- Anchors one end of a hydraulic cylinder on a submersible. Four a year: two on arms, two on thruster bases.
- Datum: the centre of the cylinder's 20 mm pin.
- The cylinder's fork is 40 mm wide inside, and its slot ends 30 mm from the pin on the thruster base and 45 on the arm. The fork's own eyes have a 20 mm radius.
- A bronze bush, 26 mm outside and 39.6 long, is pressed into the part.
- The mounting face lies 40 mm from the pin. On the arm, it is the 30 mm flat of a stainless tube with 3 mm walls; on the thruster base, it is painted structural steel, 15 mm thick.
- Force: 17.6 kN pushing, 13.2 pulling, at worst parallel to the mounting face.
- The cylinder swings about the pin. Salt water.

The narrowest neighbour sets the thickness: the arm's tube offers a 30 mm flat, so the lug is 30 mm plate. I choose 316, because the eye stays in seawater and can't rely on paint. It is cut flat, welded on, and its eye is reamed for the bush.

The eye's radius is 23 mm. It turns inside the fork with 7 mm to spare at the shorter slot's end and leaves 10 mm of wall round the bush. At 17.6 kN that wall carries 17,600 / (2 × 10 × 30) = 29 MPa. The bush stands out 4.8 mm on each side and nearly fills the fork, so it also guides the cylinder sideways.

A force along the mounting face bends the foot with 17.6 kN × 40 mm = 704 N m. I widen it to 72 mm, which brings the plate's stress to 27 MPa and gives the weld a longer run.

The joint to the arm's tube is the weakest section. The lug fills the flat, so its long welds lie on the tube's rounded corners and lead into the 3 mm side walls. Over 72 mm, these two walls carry 704,000 / (2 × 3 × 72² / 6) = 136 MPa in bending and 17,600 / (2 × 3 × 72) = 41 MPa in shear, or 153 MPa together. 316 yields at about 205, so the long welds must be as thick as the wall and run the full 72 mm.

On the thruster base, stainless meets structural steel: that weld takes 309L filler, and the joint is painted over.

CAD program (CadQuery, mm):

```python
"""Ram lug."""

import cadquery as cq

BLADE_T = 30
PIVOT_BUSH = 26
LUG_H = 40

# A plate in x and z with an eye, bored for its bush
plate = (
    cq.Workplane("XZ")
    .polyline([(36, -LUG_H), (20, 0), (-20, 0), (-36, -LUG_H)])
    .close()
    .extrude(BLADE_T / 2, both=True)
)
eye = cq.Workplane("XZ").circle(23).extrude(BLADE_T / 2, both=True)
bore = cq.Workplane("XZ").circle(PIVOT_BUSH / 2).extrude(BLADE_T, both=True)

result = plate.union(eye).cut(bore)
```
